The tail housing of a drone joins several bought units in one place. Coordinates in mm: x from the centre plane, y toward the tail, z up.

- It stands between floor (z 6) and deck (z 42, ending at y 69), around 5 mm posts at (±12, 65).
- Battery plug, facing up at y 77, its mouth at z 46.5: body 15.8 x 8.2 x 16; round-ended flange 27 x 8.2 x 3, its top 4.5 below the mouth, screws 20.5 apart. It is pushed and pulled by hand. Its dust cap has a thumb tab on the nose side, 10 wide at the foot and 14 at the mouth, which reaches 1.5 below the mouth and forward to y 70.2.
- An upright circuit board, 29 x 34 x 1.6, standing on the floor with its rear face at y 54, is already soldered to the plug by two 4 mm leads.
- Side covers screw on at y 57.5, z 24, with air slots at y 55.5 to 57.5, z 29 to 39. Their inner faces slope in from x 18.4 at y 49.5 to x 15.4 at y 61.5, where they end.
- An antenna tube screws to the right side at (y 69.8, z 15.5) and (72, 9); its lead enters that side at (79.5, 7).
- Behind: a 20 x 20 x 6 satellite receiver with a view of the sky, and below it a 20.8 wide antenna clip, screwed from both sides at y 96, z 12.3.
- 1,000 a year.

Ducts, slots and spring lips run in several directions here, so the housing is printed in PA12 powder as one piece.

Plug, leads and board are already soldered together, so everything opens downward. The board slides up into side slots, the leads lie in a tunnel, and the plug's flange stops under a 4.5 mm collar. Unplugging the battery pulls the flange against that collar; two screws resist the push.

Sleeves with 0.2 mm clearance fit over the posts, and floor and deck trap the housing between them. The main walls are 1.6 mm, with bosses inside for the side screws. Windows lead air to the covers' slots, and three 15 x 2 mm louvres open through the back.

The receiver sits in a 20.6 mm square pocket on a sloping tray. It tips under a fixed lip and snaps past a sprung one, which flexes with a slit strip of the tray's floor. That snap is still to be tested. Two lugs below hold the antenna clip.

The model, in CadQuery:

```python
"""Tail mount. Plug, leads and power board come in from below as one soldered unit."""

import math
import cadquery as cq

TAPPING_PILOT = 1.7
TAPPING_CLEAR = 2.4
BOTTOM_T = 3
ARM_T = 8
MIDDLE_T = 3
PAD_T = 3
BAY_H = 25
BOTTOM_Z = PAD_T
ARM_Z = BOTTOM_Z + BOTTOM_T
MIDDLE_Z = ARM_Z + ARM_T
FLOOR_Z = MIDDLE_Z + MIDDLE_T
TOP_Z = FLOOR_Z + BAY_H
POST_X = 12
POST_D = 5
TAIL_POST_Y = 65
LONG_POST_H = TOP_Z - ARM_Z
TAIL_HALF, TAIL_BACK = 16, [(16, 78), (12, 83.5)]
MOUNT_WEB = 1.5
PANEL_X = 20.5
PANEL_WALL = 2
PANEL_TURN_Y, PANEL_END_Y, TAIL_SLOPE = 49.5, 61.5, 14
OUTLET_Y = (55.5, 57.5)
OUTLET_Z = (29, 39)
TAIL_SCREW = (57.5, 24)
POWER_BOARD = (29, 34, 1.6)
POWER_Y = 54
PLUG_Y = 77
PLUG_BODY = (15.8, 8.2, 16)
PLUG_EARS = (27, 3)
PLUG_SCREWS = 20.5
COLLAR_TOP, COLLAR_HALF = 46.5, [(11, 69.3), (14, 72), (14, 80), (11, 83.5)]
CAP_LID = (21, 9.4, 2)
CAP_TAB = (10, 2.5, 3.5)
TAB_FLARE = 2
WING_Y, WING_X, BOARD_BAY_X, TUNNEL_HALF, PRINT_PLAY = 50.6, 13.3, 12, 8.3, 0.2
LOUVRE, LOUVRE_Z, LOUVRE_PITCH, LOUVRES = (15, 2), 14, 3.6, 3  # air outlet in the back wall
TAIL_WALL, SLEEVE_H, PILOT_BOSS_D = 1.6, 4, 4.8
HIP_HALF, HIP_Y, HIP_TOP, HIP_HOLES, PILOT_DEPTH = 17.5, (62.5, 75), 24, [(69.8, 15.5), (72, 9)], 6
HIP_SLOT_AT, HIP_SLOT, HIP_SLOT_DEPTH = (65.5, 12.2), (8, 2.6), 0.8
TRAY_HALF, NECK_HALF, TRAY_POCKET = 12.5, 11, (20.6, 4.6)
RECEIVER_H, LIP_W, LIP_T, LIP_SLIT, LIP_RUN = 6.2, 8, 1.3, 1, 8  # a fixed lip in front, and one behind that springs with a strip of the floor
HOOK, BARB = (1.6, 1.8, 0), (1.1, 2.3, 0.3)  # each lip's overhang, its rise over the receiver, and how far its lead-in runs past the wall
TRAY_SIDE = [(84.5, 21), (111, 9), (114, 14), (93, 27.3)]  # its top has a pocket for a 20 mm satellite receiver
NECK_SIDE = [(82, 22.1), TRAY_SIDE[0], TRAY_SIDE[3], (82, 34.3)]
LUG_T, LUG_SCREW, LUG_SIDE = 2, (96, 12.3), [(92.5, 9), (99.5, 9), (99.5, 15), (92.5, 18)]
STEM_D = 4.2
COAX_WAY = (79.5, 7)


def both_sides(half):
    """Corners of an outline that is symmetric about x = 0."""
    return [*half, *[(-x, y) for x, y in reversed(half)]]


def pairs(x, *ys):
    return [(side * x, y) for y in ys for side in (1, -1)]


TAIL_POSTS = pairs(POST_X, TAIL_POST_Y)


def panel_inside_x(y):
    slope = math.radians(TAIL_SLOPE)
    return PANEL_X - (y - PANEL_TURN_Y) * math.tan(slope) - PANEL_WALL / math.cos(slope)


def tray_plane():
    """The sloping top of the receiver tray."""
    p, q = cq.Vector(0, *TRAY_SIDE[3]), cq.Vector(0, *TRAY_SIDE[2])
    return cq.Plane((p + q) * 0.5, xDir=(1, 0, 0), normal=cq.Vector(1, 0, 0).cross(q - p))


def tray_lip(overhang, rise, lead_in):
    """Side view of a lip on the pocket's end wall: x runs outward from the pocket's middle, y up from its floor."""
    wall = TRAY_POCKET[0] / 2
    return [(wall, 0), (wall + LIP_T, 0), (wall + LIP_T, RECEIVER_H + rise), (wall + lead_in, RECEIVER_H + rise),
            (wall - overhang, RECEIVER_H + 0.3), (wall - overhang, RECEIVER_H), (wall, RECEIVER_H)]


def cap_tab(play=0.0):
    """Front view of the cap's thumb tab, or of its notch in the collar; the plug's mouth is at y = 0."""
    half, foot = CAP_TAB[0] / 2 + play, CAP_LID[2] - CAP_TAB[2] - play
    return both_sides([(half, foot), (half + TAB_FLARE, play), (half + TAB_FLARE, CAP_LID[2])])


seam, tray = PANEL_END_Y + PRINT_PLAY, tray_plane()
floor = cq.Plane(tray.toWorldCoords((0, 0, -TRAY_POCKET[1])), xDir=tray.xDir, normal=tray.zDir)

part = (
    cq.Workplane("XY", origin=(0, 0, ARM_Z))
    .polyline(both_sides([(panel_inside_x(WING_Y), WING_Y), (panel_inside_x(seam), seam), (TAIL_HALF, seam), *TAIL_BACK]))
    .close()
    .extrude(LONG_POST_H)
    .edges("|Z").edges(">>Y or >>Y[-2]").fillet(1)
)
hips = (
    cq.Workplane("XY", origin=(0, sum(HIP_Y) / 2, ARM_Z))
    .rect(2 * HIP_HALF, HIP_Y[1] - HIP_Y[0])
    .extrude(HIP_TOP - ARM_Z)
    .edges("|Z").fillet(0.5)
)
part = part.union(hips)
for x in (HIP_HALF - HIP_SLOT_DEPTH, -HIP_HALF):
    part = part.cut(cq.Workplane("YZ", origin=(x, *HIP_SLOT_AT)).slot2D(*HIP_SLOT, 90).extrude(HIP_SLOT_DEPTH))
collar = (
    cq.Workplane("XY", origin=(0, 0, TOP_Z))
    .polyline(both_sides(COLLAR_HALF)).close()
    .extrude(COLLAR_TOP - TOP_Z)
    .edges("|Z").fillet(1)
)
part = part.union(collar)

# Receiver tray, its neck and the lugs for the antenna holder
for side_view, half in ((NECK_SIDE, NECK_HALF), (TRAY_SIDE, TRAY_HALF)):
    part = part.union(cq.Workplane("YZ").polyline(side_view).close().extrude(half, both=True))
for x in (TRAY_HALF - LUG_T, -TRAY_HALF):
    lug = (
        cq.Workplane("YZ", origin=(x, 0, 0))
        .polyline(LUG_SIDE).close()
        .moveTo(*LUG_SCREW).circle(TAPPING_CLEAR / 2)
        .extrude(LUG_T)
        .edges("|X").edges("<Z").fillet(2)
    )
    part = part.union(lug)
pocket = (
    cq.Workplane(floor)
    .rect(TRAY_POCKET[0], TRAY_POCKET[0])
    .extrude(RECEIVER_H)
    .edges(cq.selectors.ParallelDirSelector(floor.zDir)).fillet(0.5)
)
lip_gap = (
    cq.Workplane(floor)
    .center(0, TRAY_POCKET[0] / 2)
    .rect(LIP_W + 2 * LIP_SLIT, TRAY_POCKET[0])
    .extrude(RECEIVER_H)
)
slits = (
    cq.Workplane(floor)
    .pushPoints(pairs((LIP_W + LIP_SLIT) / 2, TRAY_POCKET[0] / 2))
    .rect(LIP_SLIT, 2 * LIP_RUN)
    .extrude(-TRAY_POCKET[1])
)
part = part.cut(pocket).cut(lip_gap).cut(slits)
for end, lip in ((-1, HOOK), (1, BARB)):
    lip_plane = cq.Plane(floor.origin, xDir=floor.yDir * end, normal=floor.xDir * end)
    part = part.union(cq.Workplane(lip_plane).polyline(tray_lip(*lip)).close().extrude(LIP_W / 2, both=True))
lead_way = (  # way for the receiver's lead
    cq.Workplane("XZ", origin=(0, PLUG_Y, TRAY_SIDE[3][1] - 3.6))
    .circle(STEM_D / 2)
    .extrude(PLUG_Y - TRAY_SIDE[3][0] - 3)
)
coax_way = cq.Workplane("YZ", origin=(0, *COAX_WAY)).circle(STEM_D / 2).extrude(-HIP_HALF)
part = part.cut(lead_way).cut(coax_way)

# Hollow inside, with a boss for each screw; board bay, wire tunnel, plug shaft and standoff sleeves
hollow = (
    cq.Workplane("XY", origin=(0, 0, ARM_Z + SLEEVE_H))
    .polyline(both_sides([(panel_inside_x(y) - TAIL_WALL, y) for y in (POWER_Y + TAIL_WALL, seam)]
                         + [(TAIL_HALF - TAIL_WALL, y) for y in (seam + TAIL_WALL, PLUG_Y)]))
    .close()
    .extrude(LONG_POST_H - 2 * SLEEVE_H)
)
part = part.cut(hollow)
for side in (1, -1):
    bosses = (
        cq.Workplane("YZ", origin=(side * (TAIL_HALF - 0.5), 0, 0))
        .pushPoints([TAIL_SCREW, *HIP_HOLES])
        .circle(PILOT_BOSS_D / 2)
        .extrude(-side * (PILOT_DEPTH - 0.5))
    )
    part = part.union(bosses)
for half, back in ((WING_X, POWER_Y + PRINT_PLAY), (BOARD_BAY_X, POWER_Y + TAIL_WALL), (TUNNEL_HALF, PLUG_Y)):
    part = part.cut(
        cq.Workplane("XY", origin=(0, WING_Y, 0))
        .box(2 * half, back - WING_Y, TOP_Z, centered=(True, False, False))
    )
plug_shaft = (
    cq.Workplane("XY", origin=(0, PLUG_Y, 0))
    .slot2D(PLUG_EARS[0] + 2 * PRINT_PLAY, PLUG_BODY[1] + 2 * PRINT_PLAY)
    .extrude(TOP_Z)
)
sleeves = cq.Workplane("XY").pushPoints(TAIL_POSTS).circle(POST_D / 2 + PRINT_PLAY).extrude(TOP_Z)
board = (
    cq.Workplane("XY", origin=(0, POWER_Y - POWER_BOARD[2] / 2, ARM_Z))
    .box(POWER_BOARD[0] + 2 * PRINT_PLAY, POWER_BOARD[2] + 2 * PRINT_PLAY, POWER_BOARD[1] + PRINT_PLAY,
         centered=(True, True, False))
)
part = part.cut(plug_shaft).cut(sleeves).cut(board)

# Air passes round the board to the panels' outlets, and over it to the louvres
outlets = (
    cq.Workplane("XY", origin=(0, WING_Y, OUTLET_Z[0]))
    .box(2 * PANEL_X, OUTLET_Y[1] + 1 - WING_Y, OUTLET_Z[1] - OUTLET_Z[0], centered=(True, False, False))
)
louvres = (
    cq.Workplane("XZ", origin=(0, PLUG_Y, LOUVRE_Z))
    .rarray(1, LOUVRE_PITCH, 1, LOUVRES)
    .slot2D(*LOUVRE)
    .extrude(PLUG_Y - TAIL_BACK[-1][1])
)
plug = (
    cq.Workplane("XY", origin=(0, PLUG_Y, TOP_Z))
    .box(PLUG_BODY[0] + 2 * PRINT_PLAY, PLUG_BODY[1] + 2 * PRINT_PLAY, PLUG_BODY[2])
)
tab_notch = (
    cq.Workplane("XZ", origin=(0, PLUG_Y, COLLAR_TOP))
    .polyline(cap_tab(PRINT_PLAY)).close()
    .extrude(CAP_LID[1])
)
part = part.cut(outlets).cut(louvres).cut(plug).cut(tab_notch)
part = (
    part.copyWorkplane(cq.Workplane("XY", origin=(0, 0, COLLAR_TOP)))
    .pushPoints(pairs(PLUG_SCREWS / 2, PLUG_Y))
    .cboreHole(2 * 1.35, 2 * 2.5, MOUNT_WEB, COLLAR_TOP - TOP_Z)
)
for side in (1, -1):
    for x, points in ((panel_inside_x(TAIL_SCREW[0]), [TAIL_SCREW]), (HIP_HALF, HIP_HOLES)):
        pilots = (
            cq.Workplane("YZ", origin=(side * (x - PILOT_DEPTH), 0, 0))
            .pushPoints(points)
            .circle(TAPPING_PILOT / 2)
            .extrude(side * 2 * PILOT_DEPTH)
        )
        part = part.cut(pilots)

result = part
```
